Steel sheet of 3 mm is too thin to hold an M6 thread under load. We need a small piece, fixed to the sheet for good, that gives it one. A machine has eight, so 960 a year.

Four carry gas springs on the inside of a lifting hood. The spring's eye is 12 mm wide, and its middle must run 14 mm from the sheet. The eye turns on a shoulder screw whose shoulder has to seat on your piece. The spring pushes with 140 N across the screw.

The other four sit behind a cabinet wall and take the stud of a stop pin, on which the closed hood rests.

In both places the thread is 11 mm long, and the sheet has a 6.6 mm hole in line with it. The sheets are welded into larger covers and painted afterwards.

The gas spring sets the length. Its eye's middle is 14 mm from the sheet and half the eye is 6 mm, so 8 mm remain. The same 8 mm suits the stop pin: its 11 mm stud passes the 3 mm sheet and fills the boss. In the hood the screw comes from the other side, and its end stands in the sheet's hole. One part serves both places.

Eight millimetres of M6 thread is 1.3 diameters, ample in steel. The spring bends the weld with 140 N × 14 mm = 2 N·m, about 5 MPa on this diameter.

It is sawn from 15.88 mm round S235, which welds to the sheet. That leaves 4.9 mm of metal round the thread for a fillet weld, and a broad face for the screw's shoulder.

The hole is drilled and tapped right through after welding, as heat and spatter would spoil a finished thread.

CAD program (CadQuery, mm):

```python
"""Short boss."""

import cadquery as cq

FIVE_EIGHTHS = 15.88
BOSS_L = 8

length = BOSS_L

result = cq.Workplane("XY").circle(FIVE_EIGHTHS / 2).circle(6 / 2).extrude(length)
```
